A resistor's earth lead leaves its cabinet downwards through a rubber grommet in the floor. Anyone working on the site's earth strip may pull on it, and neither the grommet nor the terminal inside should feel that. Design the anchor under the floor. Datum: the grommet's axis and the floor's underside.

- The lead is 13.6 mm in diameter, sheathed in silicone, and runs straight down the axis.
- It is to be held by a steel cable tie 24 mm below the floor.
- The grommet's rim under the floor is 112 mm across and 3 mm thick. It must be free to be pushed in and replaced.
- To one side, a foot of the cabinet begins 94 mm from the axis. The ground is 140 mm below the floor.
- The floor is 2 mm stainless sheet. Rain and splashes reach this place; no paint.
- 200 a year.

The anchor has to stand on the floor on both sides of the grommet and reach across under it. A flat plate set on edge does this without a bend. It is laser cut from 3 mm stainless 304, which can be welded to the floor and left bare in the wet.

Two feet, each 20 mm wide, stand 116 mm apart. The rim is 112 mm across, so about 2 mm stays free on each side. The plate is cut back 6 mm between the feet and clears the 3 mm rim by 3 mm.

Below that cut the plate is 32 mm deep. A downward pull acts along this depth, where the plate is stiffest.

Two slots, 12 x 4 mm, are centred 24 mm below the floor and 13.6 mm apart, the lead's own diameter. The tie therefore comes out beside the lead and draws it flat against the plate. The plate is tumbled, so that its edges do not cut the silicone.

The model, in build123d:

```python
"""Lead bridge. Spans the grommet on two feet, and takes a pull on the earth lead.

y = 0 is the floor's underside, and y points up. The lead lies on the face z = 3, so the grommet's axis is at x = 0, z = 9.8.
"""

from build123d import *

PLATE_T = 3
OPENING_R = 3
GROMMET_HOLE = 104
LEAD_D = 13.6
BRIDGE_H, BRIDGE_FOOT, BRIDGE_GAP, BRIDGE_TIE, BRIDGE_SLOT = 38, 20, 6, 24, (12, 4)  # the lead is tied to it under the grommet

span, hanging = GROMMET_HOLE + 2 * BRIDGE_GAP, (Align.CENTER, Align.MAX)
with BuildPart() as bridge:
    with BuildSketch() as outline:
        Rectangle(span + 2 * BRIDGE_FOOT, BRIDGE_H, align=hanging)
        Rectangle(span, BRIDGE_GAP, align=hanging, mode=Mode.SUBTRACT)
        fillet(outline.vertices().filter_by_position(Axis.Y, -BRIDGE_H, -1), OPENING_R)
        with Locations((0, -BRIDGE_TIE)), GridLocations(LEAD_D, 0, 2, 1):
            SlotOverall(*BRIDGE_SLOT, rotation=90, mode=Mode.SUBTRACT)
    extrude(amount=PLATE_T)

result = bridge.part
```
